An open sample lid must darken a slit at once, and this piece is what covers it. A small rotary solenoid swings it 25 degrees aside, and the solenoid's weak spring brings it back.

Datum is the solenoid's axis. The slit's centre lies 50 mm above it. The largest slit is 5.6 mm wide and 10 mm high, in a disc whose face is 1 mm from the blade's plane. The shaft ends in a 6 mm stub with two flats 4.4 mm apart, which stand upright when the shaft is at rest. The stub is 0.45 mm long above its shoulder and tapped M3 for a button-head screw.

The slit must be fully covered at rest and fully open after the swing, even if the screw works slightly loose. Strong ultraviolet falls on the piece. We need 1,200 a year.

A weak spring has to return it, so weight comes first. I cut it from 0.5 mm stainless 304 and blacken it. It weighs about 2.4 g, and ultraviolet doesn't harm it as it would a plastic. The foil stands 0.05 mm above the stub, so the screw's head clamps the blade and not the stub.

The covering end is a disc of 9 mm radius. The slit's corner is 5.7 mm from its centre, which leaves 3.3 mm all round. Swung 25 degrees, the disc moves 21.6 mm and its edge stands 12.6 mm from the slit's centre, well clear.

The hole is 4.5 mm across its flats. If the screw slackens, 0.1 mm of play over a 4.1 mm flat lets the tip wander about 1.2 mm, still within the margin. The arm tapers from 10 to 6 mm, to put less mass far from the axis.

The part in FreeCAD (millimetres):

```python
"""Shutter blade. The solenoid's axis is the origin's z axis; the covering end points to -Y, which is up in the instrument."""

import FreeCAD as App
import Part
from FreeCAD import Vector

BLADE_L = 50
BLADE_T = 0.5
BLADE_FLATS = 4.4


def outline(points):
    """A polygon; a third number rounds that corner."""
    corners = [Vector(p[0], p[1], 0) for p in points]
    s = Part.Face(Part.makePolygon(corners + corners[:1])).extrude(Vector(0, 0, BLADE_T))
    for u, v, radius in (p for p in points if len(p) == 3):
        middle = Vector(u, v, BLADE_T / 2)
        s = s.makeFillet(radius, [e for e in s.Edges if e.CenterOfMass.distanceToPoint(middle) < 1e-4])
    return s


window = False

blade = outline([(-5, 5, 4), (5, 5, 4), (3, -BLADE_L), (-3, -BLADE_L)])

flats = BLADE_FLATS + 0.1
hole = Part.makeCylinder(3.05, BLADE_T).common(
    Part.makeBox(flats, 7, BLADE_T, Vector(-flats / 2, -3.5, 0))
)

# The disc's seam is turned to lie inside the blade
centre = Vector(0, -BLADE_L, 0)
disc = Part.makeCylinder(9, BLADE_T, centre).rotated(centre, Vector(0, 0, 1), 90)

p = blade.cut(hole).fuse(disc)
if window:
    p = p.cut(Part.makeCylinder(6.25, BLADE_T, centre))

result = p.removeSplitter()
Part.show(result)
```
